Between a fan motor's rear winding head and the metal flange behind it there is only 2.7 mm. Something must keep the varnished copper away from that metal, and keep the leads off its edges.

From the motor's axis: the laced head is a flat ring from 22.7 to 43.3 mm radius. A fixed metal tube, 41 mm across at this height, passes through the middle. The flange has two round windows of 20 mm, centred at 33 mm radius and 90° apart, through which six silicone leads run rearward. The metal is 3 mm thick there, the windows narrow to 19.4 mm at its rear face, and behind it the leads turn aside to their splices. The part is stuck to the head when the winding is varnished and baked, and must leave an air space to the flange. It doesn't turn and carries no load. The winding may reach 155 °C. We build 20,000 motors a year, one in each.

A flat sheet is enough for the copper, since the head is flat and nothing loads it. I use aramid paper, which stands 155 °C and takes up varnish, and cut it on a steel-rule die with all its holes in one stroke.

It is 0.5 mm thick, which leaves 2.2 mm of air to the flange. The 42 mm bore passes the 41 mm tube with 0.5 mm all round. The outside is 91 mm, so the paper stands about 2 mm past the head and copper can't face the metal directly.

Two 18 mm holes sit over the flange's 20 mm windows. Being smaller, they leave 1 mm of paper standing inside each window's front edge. That alone doesn't keep the leads off the metal: the rear edge lies 5.2 mm behind the paper and only 0.7 mm further out, so a bare lead that leans more than about 8° can touch it. So I put a silicone-coated glass sleeve of 5 mm bore on each pair of leads. It is pushed on after the baking, before the leads go through the windows, and reaches from the head to within 3 mm of the splices, which stop it. The edge lies 5.7 mm behind the head, so a sleeve that has slid back those 3 mm still starts 2.7 mm ahead of it. The sleeves are about 6 mm across, so two pass one hole side by side. They are cut from bought sleeving, and the model below has only the disc. The narrowest strip, between a hole and the bore, is 3 mm, enough for a piece that is only handled once.

The model, in FreeCAD:

```python
"""End disc."""

import FreeCAD as App
import Part
from FreeCAD import Vector
from math import cos, radians, sin

DISC_BORE, DISC_D, DISC_HOLE_D, DISC_T = 42, 91, 18, 0.5  # covers the rear head and the windows' front edges; sleeves guard the leads at the rear ones
WINDOW_R = 33
WINDOW_AT = 135


def polar(r, angle):
    return Vector(r * cos(radians(angle)), r * sin(radians(angle)), 0)


WINDOWS = [polar(WINDOW_R, side * WINDOW_AT) for side in (1, -1)]


def make_ring(bore, outside, height):
    ring = Part.makeCylinder(outside / 2, height)
    return ring.cut(Part.makeCylinder(bore / 2, height))


disc = make_ring(DISC_BORE, DISC_D, DISC_T)
for window in WINDOWS:
    disc = disc.cut(Part.makeCylinder(DISC_HOLE_D / 2, DISC_T, window))

result = disc
Part.show(result)
```
